Needed: 200,000 a year of the lower cover for a small indoor quadcopter. It carries the battery cell and the nose lamp.

Datum: centre plane x = 0, nose toward −y, floor z = 0.

- Closes against the frame's flat underside at z = 11.2. Openings in it let through the cell (20.6 × 23.6 mm, centred on it) and the lamp's wires (up to 16 mm wide, y −21.7 to −18.6). Screws, 1.4 × 5 mm with 2.7 mm heads, enter bosses at (±13.3, −6.5) and (±13.3, 4).
- Frame lips, 0.8 mm deep, outer faces at x = ±14.7, y −3 to 0.5, centre it.
- Round the nose the frame's rim hangs lower, to z = 9.8 at the front, and rises to the underside at y = −19.3. The cover stays inside it: its inner face crosses the nose at y = −27.1 and runs back from (±3, −27.1) toward (±13.6, −18.6).
- Cell 20 × 23 × 7 mm, 5.6 g, centred at y = 2.3 on a 0.5 mm pad; 1 mm or more free below the board at z = 13.6.
- A 3 mm LED faces forward at z = 6. Its 3.8 mm flange, 1 mm thick, has its back at y = −22.9; 4 mm legs follow, then wires turn up.
- Two 1.2 mm cell leads leave at x = −6.7, z = 6.5, under a 3.1 mm boss at y = 17.1 ending at z = 7.03. Tugs mustn't reach the cell.
- Frame parts hang inside: a 3.1 mm boss at (0, −11.3) to z = 6.4, and a 1.9 mm wide finger behind the LED's flange to z = 6.7.
- Drop: 300 times gravity.
- Stay above the floor.

In a drop the cell pushes with 0.0056 kg × 9.81 × 300 = 16 N, about 4 N per screw, so a moulded ABS tub with 1.1 mm walls and four screws is enough. Its floor puts the cell's top at z = 12.3, leaving 1.3 mm to swell. The sides slope outward to take in the screws and end in a 0.9 mm upright land, so the frame's lips bear on a straight wall with 0.2 mm play.

Screw heads sit in 3.2 mm wells, which leaves 3.9 mm of screw in the boss. A keel clears the front boss by 1.2 mm.

The lamp presses into a 2.95 mm seat in a 1.6 mm thick bezel, and its flange stops on the back. A slide forms the seat. A ball-shaped bulge behind covers the legs and the wires' turn; its underside, at z = 1.3, is the lowest point.

At the tail a saddle rises to 1.05 mm below the boss, with a 0.15 mm tooth. Closing the screws squeezes the 1.2 mm leads there.

The model, in FreeCAD:

```python
"""Belly cover."""

import math
import FreeCAD as App
import Part
from FreeCAD import Vector

SPLIT_Z = 11.2  # top edge of the cover, underside of the frame
DRAFT = 1
LEAD_IN = 0.3
BELLY_WALL, BELLY_LAND, BELLY_Z = 1.1, 0.9, 3.7
BAY_TOP = [(12.5, -13.5), (16, -10), (16, 7), (12, 14.3), (10.6, 15.4)]
BAY_FLOOR = [(10.7, -9.4), (11.3, -8.8), (11.3, 14.1), (10.2, 15.2)]
PROW_TOP = [(2.9, -26.9), (13.4, -18.5), (15.6, -9.7), (13, -4)]
PROW_FLOOR, PROW_Z = [(1.6, -22.4), (7.6, -17.6), (11, -4)], 7.4
KEEL_W, KEEL_TOP_W, KEEL_Z, KEEL_END_Y = 7.6, 9.6, 4.1, -5
BALL_Y, BALL_Z, BALL_R = -16.8, 6.4, 5.1
LAMP_Z, BEZEL_R, BEZEL_Y, BEZEL_T, BEZEL_ROUND = 6, 3.2, -25.5, 1.6, 1.0
CHIN_Y, CHIN_TOP_HALF = -24.4, 3.5
LAMP_SEAT_D = 2.95  # a press fit for a 3 mm (T-1) LED, whose flange stops on the bezel
LEAD_SLOT_W, LEAD_Z = 2.4, 6.5  # where the cell's two leads leave at the tail
SADDLE_W, SADDLE_GAP, SADDLE_TOOTH = 3.6, 1.05, 0.15  # the belly's screws clamp those leads between a saddle and the frame's rear boss
CLEAR_D = 1.7
BOSS_D = 3.1
WELL_D = 3.2
BELLY_SCREWS = [(side * 13.3, y) for side in (-1, 1) for y in (-6.5, 4)]
BOARD_SCREWS = [(0, -11.3), (-6.7, 17.1), (6.7, 17.1)]
SADDLE_X, SADDLE_Y = BOARD_SCREWS[1]


def lean(height, angle=DRAFT):
    return height * math.tan(math.radians(angle))


def both_sides(half):
    """A closed outline from its half on the +x side."""
    return [*half, *[(-x, y) for x, y in reversed(half)]]


def polygon_face(points):
    return Part.Face(Part.makePolygon([*points, points[0]]))


def hull(points):
    """The convex solid around a set of points."""
    faces, seen = [], set()
    count = len(points)
    for i in range(count):
        for j in range(i + 1, count):
            for k in range(j + 1, count):
                normal = (points[j] - points[i]).cross(points[k] - points[i])
                if normal.Length < 1e-6:
                    continue
                normal.normalize()
                heights = [(p - points[i]).dot(normal) for p in points]
                if min(heights) < -1e-6 and max(heights) > 1e-6:
                    continue  # points on both sides, so not an outer face
                members = frozenset(n for n, h in enumerate(heights) if abs(h) < 1e-6)
                if members in seen:
                    continue
                seen.add(members)
                corners = [points[n] for n in sorted(members)]
                centre = Vector()
                for p in corners:
                    centre = centre + p
                centre = centre * (1 / len(corners))
                u = corners[0] - centre
                u.normalize()
                v = normal.cross(u)
                corners.sort(key=lambda p: math.atan2((p - centre).dot(v), (p - centre).dot(u)))
                faces.append(polygon_face(corners))
    return Part.makeSolid(Part.makeShell(faces))


def faceted(low, z0, high, z1):
    """A convex solid between two half outlines."""
    return hull([Vector(x, y, z) for half, z in ((low, z0), (high, z1)) for x, y in both_sides(half)])


def tub(floor, z0, top):
    """A faceted part of the belly, with an upright land under its seam."""
    return hull([Vector(x, y, z) for half, z in ((floor, z0), (top, SPLIT_Z - BELLY_LAND), (top, SPLIT_Z)) for x, y in both_sides(half)])


def hollowed(solid, wall):
    """A convex solid with all faces but its top moved inward."""
    room = solid
    for face in solid.Faces:
        normal = face.normalAt(0, 0)
        if wall and normal.z < 0.99:
            outside = Part.makeBox(200, 200, 100, Vector(-100, -100, -wall))
            outside.Placement = App.Placement(face.CenterOfMass, App.Rotation(Vector(0, 0, 1), normal))
            room = room.cut(outside)
    return room


def belly_body(wall=0.0):
    """Cell bay, prow, keel, ball and chin as one solid; with a wall, the room inside."""
    ball, bezel, front = BALL_R - wall, BEZEL_R - wall, BEZEL_Y + BEZEL_T * wall / BELLY_WALL
    top, root = PROW_TOP[0][1] + 1.2 * wall + 0.1, max(front, CHIN_Y)
    body = hollowed(tub(BAY_FLOOR, BELLY_Z, BAY_TOP), wall)
    prow = hollowed(tub(PROW_FLOOR, PROW_Z, PROW_TOP), wall)
    keel = hollowed(faceted([(KEEL_W / 2, BALL_Y), (KEEL_W / 2, KEEL_END_Y)], KEEL_Z, [(KEEL_TOP_W / 2, BALL_Y), (KEEL_TOP_W / 2, KEEL_END_Y)], SPLIT_Z), wall)

    centre = Vector(0, BALL_Y, BALL_Z)
    ball_low = Part.makeSphere(ball, centre, Vector(0, 0, 1), -90, 0, 360)
    ball_high = Part.makeCone(ball, ball + lean(SPLIT_Z - BALL_Z, 3), SPLIT_Z - BALL_Z, centre)

    # chin
    left, right = Vector(-bezel, BALL_Y, LAMP_Z), Vector(bezel, BALL_Y, LAMP_Z)
    arc = Part.Arc(left, Vector(0, BALL_Y, LAMP_Z - bezel), right).toShape()
    lines = Part.makePolygon([right, Vector(CHIN_TOP_HALF - wall, BALL_Y, SPLIT_Z), Vector(wall - CHIN_TOP_HALF, BALL_Y, SPLIT_Z), left])
    chin = Part.Face(Part.Wire([arc, *lines.Edges])).extrude(Vector(0, root - BALL_Y, 0))

    brace_z = LAMP_Z + (2.2 if wall else 0.5)  # slope from the bezel up to the nose
    brace = faceted([(bezel - 0.2, root), (bezel - 0.2, root + 1)], brace_z, [(bezel - 0.4, top), (bezel + 0.1, root + 1)], SPLIT_Z)

    for part in (prow, keel, ball_low.fuse(ball_high), chin, brace):
        body = body.fuse(part).removeSplitter()
    return body


def screw_well():
    """The pocket that a belly screw's head sits in."""
    top = SPLIT_Z - BELLY_WALL
    head = Part.makeCone(WELL_D / 2 + lean(top), WELL_D / 2, top)
    return head.fuse(Part.makeCylinder(CLEAR_D / 2, SPLIT_Z - top, Vector(0, 0, top)))


def well_tower(wall=BELLY_WALL):
    return Part.makeCone(WELL_D / 2 + wall + lean(SPLIT_Z), WELL_D / 2 + wall, SPLIT_Z)


def belly_room(wall=BELLY_WALL):
    room = belly_body(wall)
    for x, y in BELLY_SCREWS:
        room = room.cut(well_tower(wall).translated(Vector(x, y, 0)))
    return room


def lamp_seat(reach=1.0):
    """The LED's seat along y; the LED's own dome leads it in."""
    back = BEZEL_Y + BEZEL_T
    return Part.makeCylinder(LAMP_SEAT_D / 2, BEZEL_T + reach, Vector(0, back, LAMP_Z), Vector(0, -1, 0))


def lead_slot():
    floor = LEAD_Z - SADDLE_GAP / 2
    outline = both_sides([(LEAD_SLOT_W / 2, floor), (LEAD_SLOT_W / 2 + lean(SPLIT_Z - floor, 2), SPLIT_Z)])
    profile = polygon_face([Vector(SADDLE_X + x, BAY_FLOOR[-1][1] - 1.5, z) for x, z in outline])
    return profile.extrude(Vector(0, 3, 0))


def saddle():
    """The lower jaw of the clamp on the cell's leads, with a tooth under the middle of the boss."""
    root, tip, top = BAY_FLOOR[-1][1] - BELLY_WALL / 2, SADDLE_Y + BOSS_D / 2, LEAD_Z - SADDLE_GAP / 2
    outline = [(root, BELLY_Z), (BAY_FLOOR[-1][1], BELLY_Z), (tip - 0.1, top - BELLY_WALL), (tip, top - LEAD_IN), (tip - LEAD_IN, top),
               (SADDLE_Y + LEAD_IN, top), (SADDLE_Y, top + SADDLE_TOOTH), (SADDLE_Y - LEAD_IN, top), (root, top)]
    profile = polygon_face([Vector(SADDLE_X - SADDLE_W / 2, y, z) for y, z in outline])
    return profile.extrude(Vector(SADDLE_W, 0, 0))


bezel = Part.makeCylinder(BEZEL_R, CHIN_Y - BEZEL_Y, Vector(0, CHIN_Y, LAMP_Z), Vector(0, -1, 0))
bezel = bezel.makeFillet(BEZEL_ROUND, [e for e in bezel.Edges if abs(e.CenterOfMass.y - BEZEL_Y) < 0.01])

belly = belly_body().fuse(bezel).removeSplitter()
belly = belly.cut(belly_room())
for x, y in BELLY_SCREWS:
    belly = belly.cut(screw_well().translated(Vector(x, y, 0)))
belly = belly.cut(lamp_seat())
belly = belly.cut(lead_slot())
belly = belly.fuse(saddle()).removeSplitter()

result = belly
Part.show(result)
```
